A magnet carrier hangs under a gearbox by two of these, one at each end. Together they hold 5.3 kN; 600 a year, salt water.

Origin: the gearbox's end face, its middle, at the height where the carrier's plate must stop when fully raised. The plate's low position is 25 mm below.

- Gearbox: 80 mm wide; underside 3 up; groove 8 mm high, 3 mm deep, from 24 up; two M6 threads 17 up, ±10 across.
- Two guide studs, ±35 across, 14 out: 10 mm shoulder ending 17 up, then 13 mm of M8 thread. Round each, a spring 16 mm outside, seated 12 up.
- One M8 jack screw, 57 to the left, 14 out; its head bears 15 up and can carry the full share.
- A cover fixes with two M4 screws, ±23 across, 8 up, on a face 27 out.

Tyres run 70 either side; an overhang starts 40 up.

Half the pull, 2.65 kN, comes down 14 mm in front of the gearbox, either on the two studs or on the jack screw. I mill the block from 6061, 92 mm wide, 34 high and 27 deep, with a lug on one side for the jack.

A tongue, 7.9 mm high and 2.8 mm deep, carries the weight in the gearbox's groove, so the two M6 screws only stop the block from tipping about the gearbox's lower edge, 14 mm below them. The load's lever, to the middle of the tongue, is 15.4 mm: 2,650 x 15.4 / 14 = 2.9 kN between them. Their heads are sunk 8 mm, clear of the cover.

Each stud hole has three steps: 17.5 mm for the spring, 10 mm to grip the last 5 mm of the shoulder, then the M8 thread. Gripped there, the stud takes side knocks without bending its thread.

The lug is 15 mm high, which sets the jack's head. Its arm is 11 mm, so a root of 27 x 15 mm bends at 29 MPa. Its tip clears the tyre by 4 mm. The flat underside is the carrier's upper stop.

The model, in OpenSCAD:

```openscad
// Hanger block. Stands on z = 0; its back, y = 0, lies on the gear housing, and hangs there by a tongue.

$fn = 96;
eps = 0.01;

SIDES = [-1, 1];
PITCH_M4 = 0.7;  // ISO metric coarse
CLEAR_M6 = 6.6;
HALF_W = 40;
HOUSING_Y = 68;
PLATE_T = 6;
PLATE_OUT = HALF_W + PLATE_T;
NOSE_SCREW = [23, 87];
BLOCK_Z = 79;
BLOCK_H = 34;
BLOCK_L = 27;
BLOCK_SCREW = [10, 96];
TONGUE_Z = 103;
TONGUE = [8, 3];
STUD_X = 35;
STUD_Y = 82;
STUD_L = 50;
SPRING_SEAT_Z = 91;
JACK_X = 57;  // two jack screws set the air gap, and back the magnets off the steel
JACK_Z = 94;
JACK_HOLE = 8.2;
YOKE_Z = 46;

// Rotations that point a drill along +z and +y
UP = [0, 0, 0];
BACK = [-90, 0, 0];

STUD_SEAT_Z = YOKE_Z + STUD_L;

tip = -JACK_X - 9;
middle = HOUSING_Y - STUD_Y;

module drill(points, way, d, depth) {
    for (p = points)
        translate(p) rotate(way) translate([0, 0, -eps])
            cylinder(d = d, h = depth + eps);
}

// A blind thread over its tap drill.
module tap(points, way, d, depth, pitch) {
    drill(points, way, d, depth);
    drill(points, way, d - pitch, depth + 2 * pitch);
}

module outline(points, radius) {
    offset(r = radius) offset(delta = -radius) polygon(points);
}

module body() {
    difference() {
        linear_extrude(BLOCK_H)
            outline([
                [PLATE_OUT, 0], [PLATE_OUT, -BLOCK_L], [-PLATE_OUT, -BLOCK_L],
                [tip, middle - 7], [tip, middle + 7], [-PLATE_OUT, 0]
            ], radius = 2);
        translate([-PLATE_OUT - JACK_X, -BLOCK_L - eps, JACK_Z - BLOCK_Z])
            cube([JACK_X, 2 * BLOCK_L, BLOCK_H]);
    }
    translate([-HALF_W, -eps, TONGUE_Z - BLOCK_Z])
        cube([2 * HALF_W, TONGUE[1] - 0.2 + eps, TONGUE[0] - 0.1]);
}

studs = [for (s = SIDES) [s * STUD_X, middle, 0]];
screws = [for (s = SIDES) [s * BLOCK_SCREW[0], -BLOCK_L, BLOCK_SCREW[1] - BLOCK_Z]];
nose_screws = [for (s = SIDES) [s * NOSE_SCREW[0], -BLOCK_L, NOSE_SCREW[1] - BLOCK_Z]];

difference() {
    body();
    drill(studs, UP, 17.5, SPRING_SEAT_Z - BLOCK_Z);
    drill(studs, UP, 10, STUD_SEAT_Z - BLOCK_Z);  // grips the stud's shoulder, so that its thread takes no bending
    drill(studs, UP, 8, BLOCK_H + eps);
    drill([[-JACK_X, middle, 0]], UP, JACK_HOLE, BLOCK_H);
    drill(screws, BACK, CLEAR_M6, BLOCK_L + eps);
    drill(screws, BACK, 11, 8);
    tap(nose_screws, BACK, 4, 9.5, PITCH_M4);
}
```
